- Crosses the top of a clamp's frame and carries two hand-cranked height jacks.
- Datum: middle of its underside; x along it.
- Stands on two frame tubes, 30 mm wide and 60 mm deep, at x ±165. One M10 bolt goes down through each.
- Jack sleeves, 30 mm square, are welded underneath at x ±196. An M10 spindle rises through the bridge there and turns in it, with a washer above and a nut below.
- A flat pointer is welded on top in the middle.
- Each jack pushes up with 0.7 kN and drags sideways with 0.35 kN, up to 375 mm below the datum.
- Outdoors; 200 a year.

The drag on a jack's foot twists the bridge: 0.35 kN × 390 mm to its centre is 137 N m. A closed section is best at this. In 30 × 30 × 3 mm tube the twist gives about 31 MPa, so plain S235 will do.

It is as wide as the sleeves and the frame tubes, and 432 mm long. The ends stand 5 mm past the sleeves, which leaves a ledge for the weld.

At x ±165 the 11 mm bolt holes are opened to 16.5 mm in the top wall, so that a sleeve can drop in and keep the bolt from crushing the tube. The spindles turn in 10.5 mm holes through both walls. The tube is sawn and drilled in a jig, and the edges of its open ends are broken on the mill, because hands work there.

CAD program (FreeCAD, mm):

```python
"""Jack bridge, drawn along z (the brief's x) from the centre of the tube; its top looks to -x, and its underside is at x = 15."""

import FreeCAD as App
import Part
from FreeCAD import Vector

SIDES = (-1, 1)
CORNER = 1.5  # outer corner radius of a hollow section, in walls
CLEAR = {6: 6.6, 8: 9, 10: 11, 12: 13, 16: 17}  # clearance holes
SPINE_X = 165
SQUARE = (30, 30, 3)  # the tube's width, height and wall
SQ = SQUARE[0]
CRUSH = {10: (16, 2.5), 12: (18, 2.5)}
CRUSH_PLAY = 0.5
JACK_X = 196
BRIDGE_END = 216
WASHER_M10 = (10.5, 20, 2)
X = Vector(1, 0, 0)


def rounded_bar(w, h, radius, end):
    """A bar with rounded long edges, from -end to end along z."""
    bar = Part.makeBox(w, h, 2 * end, Vector(-w / 2, -h / 2, -end))
    long_edges = [e for e in bar.Edges if abs(e.BoundBox.ZLength - 2 * end) < 0.01]
    return bar.makeFillet(radius, long_edges)


def hollow(section, end):
    """A rectangular hollow section."""
    w, h, wall = section
    outer = rounded_bar(w, h, CORNER * wall, end)
    bore = Part.makeBox(w - 2 * wall, h - 2 * wall, 2 * end, Vector(wall - w / 2, wall - h / 2, -end))
    long_edges = [e for e in bore.Edges if abs(e.BoundBox.ZLength - 2 * end) < 0.01]
    return outer.cut(bore.makeFillet((CORNER - 1) * wall, long_edges))


def holes(body, d, *points, way):
    """Holes right through the piece."""
    return body.cut([Part.makeCylinder(d / 2, 2 * SQ, p - way * SQ, way) for p in points])


def blind(body, d, depth, *points, way):
    """Holes from a face that looks along way."""
    return body.cut([Part.makeCylinder(d / 2, depth, p, way * -1) for p in points])


def sleeved_holes(body, thread, *points, way, size=SQ):
    """Bolt holes across a hollow section, opened for a sleeve in the wall that looks along way."""
    body = holes(body, CLEAR[thread], *points, way=way)
    return blind(body, CRUSH[thread][0] + CRUSH_PLAY, size / 2, *[p + way * (size / 2) for p in points], way=way)


def make_jack_bridge():
    p = hollow(SQUARE, BRIDGE_END)
    p = sleeved_holes(p, 10, *[Vector(0, 0, s * SPINE_X) for s in SIDES], way=X * -1)
    p = holes(p, WASHER_M10[0], *[Vector(0, 0, s * JACK_X) for s in SIDES], way=X)
    return p.removeSplitter()


result = make_jack_bridge()
Part.show(result)
```
